A servo rotor's core consists of two identical packs, each 27 mm long, with six magnets on each. One pack is turned over before pressing, and the two magnet rows must then stand 10° apart. This is the repeated sheet: 53 in each pack, plus one end sheet of equal thickness. Datum: the rotor's axis.

- Shaft: knurled to 16.08 mm, pressed in.
- Magnets: flat underside, 12.4 mm wide, 3.5 mm thick; their crowns lie on a 31 mm circle. They are bonded on and must be placed without a jig.
- The press has two guide rods for 1.5 mm holes, opposite each other on a 20 mm circle; both packs go over the same rods.
- A pack must hold together until it is on the shaft. Welding is not available.
- 3.81 N·m peak, 6,000 rpm.
- 2.12 million sheets a year.

Over two million sheets a year call for a progressive die, and 27 mm in 54 sheets makes each 0.5 mm thick. M400-50A is ordinary motor steel in that gauge.

Six flats lie 12 mm from the axis, which puts the magnets' crowns on 31 mm. Each bed is 12.5 mm wide. Small ribs left between the beds, out to a 28 mm circle, set the magnets' spacing.

The poles stand 5° off the line of the two guide holes. Turned over on the same rods, a pack shows them 5° off the other way, so one sheet gives the whole 10°.

Two half-sheared pegs, 1.2 mm across and 0.3 mm high, press into pits of the next sheet with 0.02 mm of grip. They hold the pack until the 16 mm bore is tight on the knurl.

CAD program (CadQuery, mm):

```python
"""Rotor lamination."""

import math
import cadquery as cq

SHEET = 0.5
LOCK_D, LOCK_HIGH, LOCK_OVER = 1.2, 0.3, 0.02  # half-sheared pegs, each pressed into the next sheet
POLES = 6
SKEW = 10
CORE_FLATS = 24
CORE_RIB_D = 28
CORE_BORE = 16
INDEX_D, INDEX_CIRCLE = 1.5, 20  # two holes for the guide rods of the press
MAGNET_WIDE = 12.4
MAGNET_THICK = 3.5
MAGNET_PLAY = 0.1


def polar(radius, angle):
    return radius * math.cos(math.radians(angle)), radius * math.sin(math.radians(angle))


POLE_ANGLES = [360 / POLES * k - SKEW / 2 for k in range(POLES)]
INDEX_HOLES = [polar(INDEX_CIRCLE / 2, angle) for angle in (0, 180)]
CORE_LOCKS = [polar(INDEX_CIRCLE / 2, angle) for angle in POLE_ANGLES[1::3]]  # two, opposite each other; they hold the pack until it is on the shaft

sheet = (
    cq.Workplane("XY")
    .circle(CORE_RIB_D / 2)
    .circle(CORE_BORE / 2)
    .extrude(SHEET)
    # flat beds for the magnets; the ribs left between them set the pole pitch
    .polarArray((CORE_FLATS + MAGNET_THICK) / 2, POLE_ANGLES[0], 360, POLES)
    .rect(MAGNET_THICK, MAGNET_WIDE + MAGNET_PLAY)
    .cutThruAll()
    .pushPoints(INDEX_HOLES)
    .circle(INDEX_D / 2)
    .cutThruAll()
    .pushPoints(CORE_LOCKS)
    .circle((LOCK_D - LOCK_OVER) / 2)
    .cutBlind(LOCK_HIGH)
)

pegs = (
    cq.Workplane("XY", origin=(0, 0, SHEET))
    .pushPoints(CORE_LOCKS)
    .circle(LOCK_D / 2)
    .extrude(LOCK_HIGH)
)

result = sheet.union(pegs)
```
